A motor's rear cover has to keep out water jets and oil mist, and this part seals its joint. The cover has a recess 53.6 mm square, with 2.3 mm corner radii and 1.2 mm deep; the lip round it seats metal to metal on the housing. Inside, the walls of both pieces begin 25.2 mm from the centre, except at the housing's top, where it is 24.5 mm. Four M3 screws pass through the joint at (±19, 22.5) and (±22.5, −19) mm from the centre, in bosses of 2.9 mm radius that join the walls. The screws' holes, 3.4 mm wide in the cover, are not sealed. We need 8,000 a year.

Oil mist points to nitrile, and a flat joint to sheet cut on a steel-rule die, the cheapest tool for this shape. The sheet is 1.5 mm thick. The recess is 1.2 mm deep and the lip bottoms, so the squeeze is (1.5 − 1.2) / 1.5 = 20% however hard the screws are tightened.

The outline is 53.3 mm square, 0.15 mm clear of the recess on each side. Since the screw holes are unsealed, the rim is notched 3.2 mm wide at each screw and the strip passes on the inner side of it. Water that follows a thread therefore stays outside the seal. On the bosses the band that is really clamped runs from the edge of the cover's hole to the edge of the boss and is only 2.9 − 1.7 = 1.2 mm wide, the narrowest place. The opening is 47 mm across, so the strip overhangs the walls inward, which gives it enough width to handle.

The part in build123d (millimetres):

```python
"""Cover gasket."""

from build123d import *

COVER_SCREWS = [(19, 22.5), (-19, 22.5), (-22.5, -19), (22.5, -19)]
REBATE_CORNER = 2.3
GASKET_T, GASKET_SIDE, GASKET_OPEN, GASKET_EAR, GASKET_NOTCH = 1.5, 53.3, 23.5, 4.8, 3.2
EAR_NEAR, EAR_FAR = (distance - GASKET_EAR - 0.1 for distance in COVER_SCREWS[0])
GASKET_HALF = [(EAR_FAR, -GASKET_OPEN, 1), (EAR_FAR, -EAR_NEAR, GASKET_EAR), (GASKET_OPEN, -EAR_NEAR, 1),
               (GASKET_OPEN, EAR_FAR, 1), (EAR_NEAR, EAR_FAR, GASKET_EAR), (EAR_NEAR, GASKET_OPEN, 1)]
GASKET_OPENING = GASKET_HALF + [(-x, y, r) for x, y, r in GASKET_HALF[::-1]]
RIM, NOTCH, (SCREW_NEAR, SCREW_FAR) = GASKET_SIDE / 2, GASKET_NOTCH / 2, COVER_SCREWS[0]
RIM_HALF = [(RIM, -RIM, REBATE_CORNER), (RIM, -SCREW_NEAR - NOTCH, 0.5), (SCREW_FAR - NOTCH, -SCREW_NEAR - NOTCH, 1.5),
            (SCREW_FAR - NOTCH, NOTCH - SCREW_NEAR, 1.5), (RIM, NOTCH - SCREW_NEAR, 0.5),
            (RIM, RIM, REBATE_CORNER), (SCREW_NEAR + NOTCH, RIM, 0.5), (SCREW_NEAR + NOTCH, SCREW_FAR - NOTCH, 1.5),
            (SCREW_NEAR - NOTCH, SCREW_FAR - NOTCH, 1.5), (SCREW_NEAR - NOTCH, RIM, 0.5)]
GASKET_RIM = RIM_HALF + [(-x, y, r) for x, y, r in RIM_HALF[::-1]]


def outline(rows, plane=Plane.XY):
    """A face through rows of (x, y), or (x, y, radius) where the corner is rounded."""
    with BuildSketch(plane) as sketch:
        with BuildLine():
            Polyline(*[row[:2] for row in rows], close=True)
        make_face()
        for x, y, radius in (row for row in rows if len(row) == 3):
            fillet(sketch.vertices().sort_by_distance((x, y, 0))[0], radius)
    return sketch.sketch


with BuildPart() as gasket:
    with BuildSketch():
        add(outline(GASKET_RIM))
        add(outline(GASKET_OPENING), mode=Mode.SUBTRACT)
    extrude(amount=GASKET_T)

result = gasket.part
```
